A 4U library rests on its rack's rails; at the front, a flange on each side ties it to the rack's posts. Design the left one.

Datum: library's middle, rear and underside (x, y, z).
- Rack hole at x −232.55, z 36.7; the flange ends at x −241.3.
- Chassis side at x −220, with two M3 threads at y 718 and 737, z 54.
- The cover's inside lies at x −222.5. It is notched for the flange at the front, from z 29 to 60, and has 7 mm holes over the two screws.
- Front mouldings begin at y 750; the flange stays behind them.
- Load: half of a 150 N pull at the front, so 75 N along y at the rack hole.
- Visible, indoors. 3,000 a year.

Only 2.5 mm lies between chassis and cover, so the leaf on the chassis is 2 mm steel (DC01). It is cut by laser, bent once and powder coated black, since the flange shows.

The ear is 30 mm high, from z 29.5 to 59.5, and fills the cover's notch. The pull acts 11.55 mm from the middle of the side leaf: 75 x 11.55 = 866 Nmm. At the front screw hole the section is 26.6 mm wide, with a modulus of 26.6 x 2² / 6 = 17.7 mm³, so the stress is 49 MPa, which mild steel bears easily.

The flange's front lies at y 749.5, half a millimetre behind the mouldings. A 6.5 mm hole leaves the rack screw some play. The outer corners are rounded by 2 mm.

CAD program (FreeCAD, mm):

```python
"""Left ear."""

import FreeCAD as App
import Part
from FreeCAD import Vector


def grid(xs, ys):
    return [(x, y) for x in xs for y in ys]


def edge_at(shape, point):
    return min(shape.Edges, key=lambda e: e.CenterOfMass.distanceToPoint(point))


T = 1
T2 = 2
HALF = 223.5
DEPTH = 750
DIMPLE = 2.5
WALL = HALF - T - DIMPLE
M3_CLEAR = 3.4
EAR_Z, EAR_HOLE, EAR_TIP = (29.5, 59.5), (465.1 / 2, 36.7), 482.6 / 2  # rack 19
EAR_SCREWS = grid((718, 737), [54])

x, y = -WALL, DEPTH - 0.5  # outer corner of the bend

outline = [
    (x, 712),
    (x, y),
    (-EAR_TIP, y),
    (-EAR_TIP, y - T2),
    (x - T2, y - T2),
    (x - T2, 712),
]
profile = Part.makePolygon([Vector(px, py, EAR_Z[0]) for px, py in outline + outline[:1]])
part = Part.Face(profile).extrude(Vector(0, 0, EAR_Z[1] - EAR_Z[0]))

# bend, inside radius T2
mid_z = sum(EAR_Z) / 2
part = part.makeFillet(2 * T2, [edge_at(part, Vector(x, y, mid_z))])
part = part.makeFillet(T2, [edge_at(part, Vector(x - T2, y - T2, mid_z))])

# corners of the tip
part = part.makeFillet(2, [edge_at(part, Vector(-EAR_TIP, y - T2 / 2, z)) for z in EAR_Z])

rack_hole = Part.makeCylinder(
    6.5 / 2, T2, Vector(-EAR_HOLE[0], y, EAR_HOLE[1]), Vector(0, -1, 0)
)
screw_holes = [
    Part.makeCylinder(M3_CLEAR / 2, T2, Vector(x - T2, sy, sz), Vector(1, 0, 0))
    for sy, sz in EAR_SCREWS
]

result = part.cut([rack_hole] + screw_holes)
Part.show(result)
```
